- One of four supports that hold an upward-looking code camera over the base of a warehouse carrier.
- Below: a 3 mm steel foot, bored for M5, its top face the datum.
- Above: a 3 mm steel shelf, underside 247 mm over the datum. An M5 stud of a further support comes down through it, with 9 mm left below the shelf.
- Position: on a 96 mm circle, at the corners of a square. The camera's cables and a lamp's plug pass between the supports.
- Load: about 1 kg in all on the four, with stops at 1.1 m/s²; the picture must not shake.
- Quantity: 1,200 a year.

Stiffness is the only real demand, and a plain rod meets it. Four 12 mm aluminium rods, held at both ends, give 4 × 12 × 69,000 × 1,018 / 247³ = 224 N/mm sideways. A stop pushes with about 1 N, so the camera moves by some thousandths of a millimetre.

Round 6061 bar of 12 mm is used as it comes. It is sawn to 247 mm and tapped M5 at both ends, 12 mm deep, which takes the 9 mm of stud with room to spare and leaves 3.5 mm of wall round the thread. There are no shoulders or flats to machine, and either end can go up.

What does need care is the length: the four must match, or the shelf and its camera lean.

The part in build123d (millimetres):

```python
"""Camera pillar."""

from build123d import *

PITCH = {3: 0.5, 4: 0.7, 5: 0.8, 6: 1, 8: 1.25, 10: 1.5, 12: 1.75, 16: 2}
TAP_DRILL = {3: 2.5, 4: 3.3, 5: 4.2, 6: 5, 8: 6.8, 10: 8.5, 12: 10.2, 16: 14}
BASE_Z = 36
BASE_T = 8
BASE_TOP = BASE_Z + BASE_T
RIB_H = 45
LIFT_PAD = (40, 20, 5)  # length, width and height of the pads under the plate that carries the foot
RIB_TOP = BASE_TOP + RIB_H
LIFT_T = 15
LIFT_Z = RIB_TOP + LIFT_PAD[2]
LIFT_TOP = LIFT_Z + LIFT_T
CAMERA_PLATE_T = 3
CAMERA_TOP_Z = 412
PILLAR_D = 12
CAMERA_DROP = 50
DROP_THREAD_L = 12
CAMERA_SHELF_Z = CAMERA_TOP_Z - CAMERA_DROP - CAMERA_PLATE_T
PILLAR_L = CAMERA_SHELF_Z - LIFT_TOP - CAMERA_PLATE_T
LOW, HIGH = (Align.CENTER, Align.CENTER, Align.MIN), (Align.CENTER, Align.CENTER, Align.MAX)
CUT = Mode.SUBTRACT
FLIP = Rot(180, 0, 0)


def bores(points, d, z, depth):
    """Holes down from the height z in the part that is open."""
    with Locations(*[(x, y, z) for x, y in points]):
        Cylinder(d / 2, depth, align=HIGH, mode=CUT)


def tapped(points, d, z, depth):
    """Blind threads, drilled three pitches deeper."""
    bores(points, d, z, depth)
    bores(points, TAP_DRILL[d], z, depth + 3 * PITCH[d])


d = PILLAR_D
length = PILLAR_L
lower = 5
upper = 5
depth = DROP_THREAD_L
edge = 0

with BuildPart() as part:
    Cylinder(d / 2, length, align=LOW)
    if edge:
        chamfer(part.edges().filter_by(GeomType.CIRCLE), edge)
    with Locations(FLIP):
        tapped([(0, 0)], lower, 0, depth)
    tapped([(0, 0)], upper, length, depth)

result = part.part
```
